- Function: metal end stop for the closing stroke of hand snips. A rubber cap round it softens the blow first.
- Datum: the flat seat on the cast aluminium upper handle, 25.5 mm from the pivot. The stud stands square to it.
- Seat: a 3.0 mm drilled hole, 3.7 mm deep to its full diameter.
- Opposing face: a flat aluminium landing that must be met 4.15 mm from the seat.
- Rubber cap: 3.1 mm high, its crown 4.8 mm from the seat. It has a 4.5 mm bore and, at its base, an inner bead 1 mm high and 3.3 mm across. It must snap on and stay on.
- Load: 600 N straight along the axis in a hard squeeze, and no pull beyond handling the cap.
- Aluminium on both sides yields near 160 MPa.
- Damp, with an oil film. 50,000 a year.

600 N on so small a piece wants steel, and a round, stepped shape at this volume wants cold heading. Soft heading steel C10C is enough: the narrowest section under load, the 3.3 mm groove, sees 600 / 8.6 mm² = 70 MPa. The stud is blackened and relies on the oil film.

The nose is 4 mm across with a 0.2 mm edge break, which leaves a 3.6 mm flat and 59 MPa on the landing. The collar is 5.4 mm across and 1.7 mm thick. It spreads the load to 38 MPa on the seat and lifts the cap to its height.

The stem is 3.08 mm over its knurl in a 3.0 mm hole and 3.2 mm long, so it stops short of the bottom and the collar always seats. The squeeze pushes the stud home; the press fit only keeps it from falling out. A 0.4 mm lead-in starts it straight.

A plain stem won't do: 0.08 mm of grip would stretch a 3.0 mm hole by 2.7%, where cast aluminium yields at about 0.2% and breaks at about 3%, so the seat might crack. The stem therefore has a straight knurl of 32 teeth, 3.08 mm over the crests and 2.8 mm at the roots, so that only the crests bite. Its valleys have over three times the room that the displaced aluminium needs. The knurl is rolled after heading, which raises the crests from a 2.95 mm stem.

Between nose and collar, a groove 1 mm wide takes the cap's bead. Heading can't form it, so it is turned in afterwards.

The part in FreeCAD (millimetres):

```python
"""Stop stud.

The origin is on the axis, at the crown of the rubber cap (here the bumper). z runs toward the upper handle, whose seat is at z = 4.8.
"""

from math import radians, tan
import FreeCAD as App
import Part
from FreeCAD import Vector

OVERTRAVEL = 1  # past shut, against the bumper, until the stop stud inside it meets the landing
UPPER_FACE = 2.3
LOWER_FACE = -3.5
BUMPER_X = 25.5
BUMPER_H = 3.1
NECK_D = 5.4
PAD_H = 0.6
STEM_D = 3
STEM_DEPTH = 3.2
STEM_GRIP = 0.08
STEM_LEAD = 0.4
KNURL_ROOT, KNURL_TEETH = 2.8, 32  # the stem's straight knurl: diameter at the roots, and number of teeth
STOP_D, STOP_EDGE, BEAD_D, BEAD_H = 4, 0.2, 3.3, 1  # the stud's nose, and its groove for the bumper's bead
BUMPER_GIVE = 0.2
BUMPER_Y = LOWER_FACE + PAD_H - BUMPER_GIVE
STOP_SUNK, NECK_END = BUMPER_GIVE + BUMPER_X * tan(radians(OVERTRAVEL)), UPPER_FACE - PAD_H - BUMPER_Y  # both from the bumper's crown


def stud_profile():
    """Half the stop stud without its groove and knurl: nose, collar and stem. The collar is the bumper's neck."""
    nose, stem, end = STOP_D / 2, (STEM_D + STEM_GRIP) / 2, NECK_END + STEM_DEPTH
    return [(0, STOP_SUNK), (nose - STOP_EDGE, STOP_SUNK), (nose, STOP_SUNK + STOP_EDGE), (nose, BUMPER_H), (NECK_D / 2, BUMPER_H),
            (NECK_D / 2, NECK_END), (stem, NECK_END), (stem, end - STEM_LEAD), (stem - STEM_LEAD / 2, end), (0, end)]


groove_base = Vector(0, 0, BUMPER_H - BEAD_H)
groove = Part.makeCylinder(STOP_D, BEAD_H, groove_base).cut(Part.makeCylinder(BEAD_D / 2, BEAD_H, groove_base))

# Grooves of 90 degrees along the stem, which leave narrow crests to bite into the hole
radius, depth = (STEM_D + STEM_GRIP) / 2, (STEM_D + STEM_GRIP - KNURL_ROOT) / 2
diamond = Part.makePolygon([
    Vector(radius + depth, 0, NECK_END),
    Vector(radius, depth, NECK_END),
    Vector(radius - depth, 0, NECK_END),
    Vector(radius, -depth, NECK_END),
    Vector(radius + depth, 0, NECK_END),
])
tooth_gap = Part.Face(diamond).extrude(Vector(0, 0, STEM_DEPTH))
knurl = [tooth_gap.rotated(Vector(0, 0, 0), Vector(0, 0, 1), i * 360 / KNURL_TEETH) for i in range(KNURL_TEETH)]

points = [Vector(x, 0, z) for x, z in stud_profile()]
profile = Part.Face(Part.makePolygon(points + points[:1]))
stud = profile.revolve(Vector(0, 0, 0), Vector(0, 0, 1), 360)
stud = stud.cut(groove).cut(knurl).removeSplitter()

result = stud
Part.show(result)
```
